This plate carries the rear of a sealing head's gear train. Seen from the front, x is right and z up from the worm gearbox's output axis.

- Gearbox and motor, behind: 30 mm spigot; M5 at (±25, ±19), tapped in the gearbox.
- Bearing seat, behind: 36 mm spigot at (-70, -15.2); M5 screws 25 mm above and below.
- Overhung M6 gear studs, in front: (-73, 27.2), (-101.3, 47.9). Their thread runs from 1.5 to 5.5 mm behind the face.
- Pillars to the main plate, M6: (-126, -48.6), (-73, 57.4), (0, 57.4), (48, 1.4).
- Clutch, M4: (-114, 58.4). Sensor, M3: (-111.1, 45.9), (-129.9, 48.9).
- Cable posts, M4: (31, 53.4), (-49, 53.4), (-126, 18.4).

The clutch's body begins at z = 70.9. The gears, module 1.25, have 0.08 mm backlash and mesh with others on the main plate. Torque: 3 N m. 800 a year.

Gear centres decide how this plate is made. The outline, 194 x 124 mm, is laser-cut from 5 mm S235. The two pilots are then bored, and all holes drilled and tapped, in one set-up, so that the axes don't inherit the laser's or a second clamping's error.

The pilots are 30 and 36 mm and centre the gearbox and the bearing seat by their spigots; the screws only hold them. The pillar holes are 6.6 mm for M6, which lets the whole plate shift 0.3 mm to set the mesh with the main plate's gears before it is tightened.

The overhung studs ask for thickness. Their first 1.5 mm has no thread, so 5 mm of plate gives them 3.5 mm of it, and a 3 mm plate would leave only 1.5 mm.

The gearbox's screws pass through 5.5 mm holes from the front. Seat, clutch, sensor and cable posts have threads in the plate, so no nuts are needed among the gears. The top edge ends 5.5 mm below the clutch.

CAD program (FreeCAD, mm):

```python
"""Gear plate. The gearbox's output axis, from which the brief measures, is at x = -136, z = -63.4 here."""

import math

import FreeCAD as App
import Part
from FreeCAD import Vector


def polar(r, angle, centre=(0, 0)):
    return centre[0] + r * math.cos(math.radians(angle)), centre[1] + r * math.sin(math.radians(angle))


def shifted(spots, by):
    return [(u + by[0], v + by[1]) for u, v in spots]


def corners(u, v, centre=(0, 0)):
    return [(centre[0] + a * u, centre[1] + b * v) for a in (-1, 1) for b in (-1, 1)]


SIDES = (-1, 1)  # left, right; or below, above
CLEAR = {3: 3.4, 4: 4.5, 5: 5.5, 6: 6.6, 8: 9, 10: 11, 12: 13}  # clearance holes
COUNTER = (-206, -25)
AXIS_Z = 25
DRIVE_X = -104
EMBOSS_X = -168
TYPE_X = -250
TYPE_AXIS = (TYPE_X, AXIS_Z)
MODULE = 1.25
TEETH = 40
IDLE_TEETH = 28
SEAT_PILOT = 36
SEAT_SCREW_X = 25
GEAR_PLATE_T = 5
SPINDLES = [(DRIVE_X, AXIS_Z), (DRIVE_X, -AXIS_Z), (EMBOSS_X, -AXIS_Z), TYPE_AXIS]


def below(gear, x, teeth):
    """The centre, at x, of a gear that meshes under another; teeth is the sum of both."""
    return x, gear[1] - math.sqrt((MODULE * teeth / 2) ** 2 - (x - gear[0]) ** 2)


def linking(gear, teeth, other, other_teeth):
    """The centre of a gear that meshes with two others, left of the way from the first to the second; the teeth are each pair's sum."""
    a, b, c = MODULE * teeth / 2, MODULE * other_teeth / 2, math.dist(gear, other)
    return polar(a, math.degrees(math.atan2(other[1] - gear[1], other[0] - gear[0]) + math.acos((a * a + c * c - b * b) / (2 * a * c))), gear)


MAIN_GEAR = below(SPINDLES[1], (DRIVE_X + EMBOSS_X) / 2, 2 * TEETH)
IDLE_GEAR = below(SPINDLES[2], (EMBOSS_X + TYPE_X) / 2, TEETH + IDLE_TEETH)
OUT_GEAR = below(IDLE_GEAR, COUNTER[0], IDLE_TEETH + TEETH)
CODER_GEAR = linking(IDLE_GEAR, 2 * IDLE_TEETH, TYPE_AXIS, IDLE_TEETH + TEETH)
PILLARS, CLUTCH_SCREW = [(-262, -112), (-209, -6), (-136, -6), (-88, -62)], (TYPE_X, -5)
BOX_PILOT = 30
BOX_SCREWS = corners(25, 19)
INDEX_TURN, INDEX_SCREW_X = -9, 9.5  # the index sensor stands aside for the coder gear's stud
INDEX_SENSOR = polar(41.5, INDEX_TURN - 90, TYPE_AXIS)
INDEX_SENSOR_SCREWS = [polar(s * INDEX_SCREW_X, INDEX_TURN) for s in SIDES]
GEAR_POSTS = [(-105, -10), (-185, -10), (-262, -45)]


def window(x0, x1, z0, z1, r, depth):
    """A plate with rounded corners, from y = 0 to the rear."""
    box = Part.makeBox(x1 - x0, depth, z1 - z0, Vector(x0, 0, z0))
    return box.makeFillet(r, [e for e in box.Edges if e.BoundBox.YLength > depth / 2])


def drill(shape, spots, d, depth):
    """Drills holes at (x, z), seen by the operator."""
    return shape.cut([Part.makeCylinder(d / 2, depth, Vector(x, 0, z), Vector(0, 1, 0)) for x, z in spots])


part = window(-272, -78, -122, 2, 6, GEAR_PLATE_T)
part = drill(part, [OUT_GEAR], SEAT_PILOT, GEAR_PLATE_T)
part = drill(part, [MAIN_GEAR], BOX_PILOT, GEAR_PLATE_T)
part = drill(part, PILLARS, CLEAR[6], GEAR_PLATE_T)
part = drill(part, shifted(BOX_SCREWS, MAIN_GEAR), CLEAR[5], GEAR_PLATE_T)
part = drill(part, [polar(SEAT_SCREW_X, s * 90, OUT_GEAR) for s in SIDES], 5, GEAR_PLATE_T)
part = drill(part, [IDLE_GEAR, CODER_GEAR], 6, GEAR_PLATE_T)
part = drill(part, [CLUTCH_SCREW] + GEAR_POSTS, 4, GEAR_PLATE_T)
part = drill(part, shifted(INDEX_SENSOR_SCREWS, INDEX_SENSOR), 3, GEAR_PLATE_T)

result = part
Part.show(result)
```
